At the top of a robot's suspension spring, a seat has to pass the spring's force to a lock nut 16 mm across flats on a 10 mm upright rod. The spring is 26 mm outside, wound from 2.8 mm wire, and pushes up with as much as 216 N; inside it, a rubber sleeve 18 mm across sits on the rod and also presses up against the seat at the end of travel, for 400 N in all. The seat must keep the spring central and slide freely on the rod as the nut is turned; 6,000 a year, indoors.

The seat has to centre a spring on a rod and hand its load to a smaller nut. All its surfaces are round about one axis, so it is turned, drilled and parted off from free-cutting steel bar, then zinc plated.

The flange is 30 mm across and covers the 26 mm spring with 2 mm to spare all round. Below it a 19.4 mm spigot, 4 mm long, enters the spring's 20.4 mm bore with 0.5 mm a side, and its 0.8 mm chamfer finds the coil. The 10.5 mm bore slides on the rod.

The flange is 3 mm thick. The spring presses at a mean radius of 11.6 mm and the flange starts at 9.7, so 216 N bends it with 216 x 1.9/(2 pi x 9.7) = 6.7 N mm per mm, under 5 MPa. The rubber sleeve bears on the spigot, where the metal is 7 mm thick and backed by the nut.

The part in CadQuery (millimetres):

```python
"""Spring cup."""

import cadquery as cq

ROD_D = 10
SPRING_D = 26
SPRING_WIRE = 2.8
CUP_D = 30
CUP_T = 3
CUP_SPIGOT = 4

result = (
    cq.Workplane("XY")
    .circle(CUP_D / 2)
    .extrude(CUP_T)
    .faces("<Z")
    .workplane()
    .circle((SPRING_D - 2 * SPRING_WIRE - 1) / 2)
    .extrude(CUP_SPIGOT)
    .faces("<Z")
    .edges()
    .chamfer(0.8)
    .faces(">Z")
    .workplane()
    .hole(ROD_D + 0.5)
)
```
